- Closes the left end of a console's cabinet above the leg, and hides the screws there.
- Datum: cabinet's side face (x = 0, outward), column axis (y = 0, back), leg's top (z = 0).
- Cabinet side, in y and z: top front corner (-106, 348), crease (-162, 58), front edge at the leg's top (-153, 0), top rear corner (187, 291) at the roof's eave, rear edge at y 186. The rim stays inside this outline.
- To be hidden: M4 button heads at (-100, 290), (-120, 187), (-140, 84), (-60, 322) and (127, 286); also a wall foot that reaches 24 mm out along the leg.
- It is held from inside the cabinet by two 22 mm square posts at y -55 and 95, z 189, cut to suit its depth.
- Room: the leg's outer edge is at x 173.
- Knocks from chairs, disinfectant.
- 30 a year.

Thirty large, shallow shells a year suit vacuum forming over one simple tool. I use ABS, which forms well, with a 3 mm wall. Before trimming, the shell has about 0.2 m² of surface over a footprint of 0.1 m², so the sheet thins to about half on average: it has to start 6 mm thick.

The form has to lift off its tool, so the walls lean in by 9 to 11°. The end face leans by 2.5°, and bevels lie between it and the walls. Edges are drawn with 6 mm radii outside and 3 mm inside, for an even wall; the formed wall comes out thinner at the corners, so measure it there on the first cover.

The back is trimmed 1 mm clear of the cabinet and the foot 0.5 mm above the leg, so the cover touches neither coat. Its rim follows the cabinet's outline 4 to 11 mm inside, just far enough out to pass the upper screw heads.

At its foot the cover stands 130 mm out from the cabinet, well within the leg's edge. No screw shows, since the posts are bonded to the inside of the end face.

The part in CadQuery (millimetres):

```python
"""Left end cover, drawn as the right one and mirrored.

The origin is on the column's axis at the floor: the cabinet's side face is at x = -322,
the cover stands out from it toward -x, and the leg's top is at z = 211.
"""

import math
import cadquery as cq

LEFT = (-1, 0, 0)
RIGHT = (1, 0, 0)
REAR = (0, 1, 0)


def sin(degrees):
    return math.sin(math.radians(degrees))


def cos(degrees):
    return math.cos(math.radians(degrees))


LEG_TOP = 211
END_X, END_TIP, END_LEAN, END_BEVEL, COVER_T = 323, 452, 2.5, 30, 3
END_RIM = [(-142, 212), (182, 212), (182, 494), (-102, 549), (-155, 271)]


def block(x0, x1, y0, y1, z0, z1):
    return cq.Workplane("XY", origin=(x0, y0, z0)).box(x1 - x0, y1 - y0, z1 - z0, centered=False)


END_FACE = cq.Plane((END_TIP, 0, LEG_TOP), REAR, (cos(END_LEAN), 0, sin(END_LEAN)))


def faceted(planes, inset):
    """What lies so far behind all of the planes."""
    body = block(-1000, 1000, -1000, 1000, -1000, 2000)
    for plane in planes:
        body = body.cut(cq.Workplane(plane).workplane(offset=-inset).rect(8000, 8000).extrude(8000))
    return body


def bevel(wall):
    """The plane that cuts off the edge between a wall and the end face."""
    across = END_FACE.zDir - wall.zDir * wall.zDir.dot(END_FACE.zDir)
    reach = (END_FACE.origin - wall.origin).dot(END_FACE.zDir) / across.dot(END_FACE.zDir)
    corner = wall.origin + across * reach
    normal = (wall.zDir + END_FACE.zDir).normalized()
    return cq.Plane(corner - normal * (END_BEVEL * 0.6), normal=normal)


def end_cover_form(inset):
    """The end cover's shape, run on below and beyond its rim: drafted walls, a leaning end and bevels between them."""
    planes = [
        END_FACE,
        cq.Plane((END_X - 20, 0, 0), normal=LEFT),
        cq.Plane((END_TIP, 0, LEG_TOP - 15), normal=(sin(5), 0, -cos(5))),
    ]
    for a, b, draft in zip(END_RIM[1:], [*END_RIM[2:], END_RIM[0]], (11, 11, 11, 9)):
        out = cq.Vector(0, b[1] - a[1], a[0] - b[0]).normalized()
        wall = cq.Plane((END_X, *a), normal=out * cos(draft) + cq.Vector(RIGHT) * sin(draft))
        planes += [wall, bevel(wall)]
    hollow = faceted(planes, 2 * COVER_T).shell(2 * COVER_T - inset)
    skin = max(hollow.val().Shells(), key=lambda s: s.BoundingBox().DiagonalLength)
    return cq.Workplane(obj=cq.Solid.makeSolid(skin))


def make_right_end_cover():
    outside, inside = end_cover_form(0), end_cover_form(COVER_T)
    return outside.cut(inside).intersect(block(END_X, END_TIP + 10, -200, 250, LEG_TOP + 0.5, 600))


part = make_right_end_cover()

result = part.mirror("YZ")
```
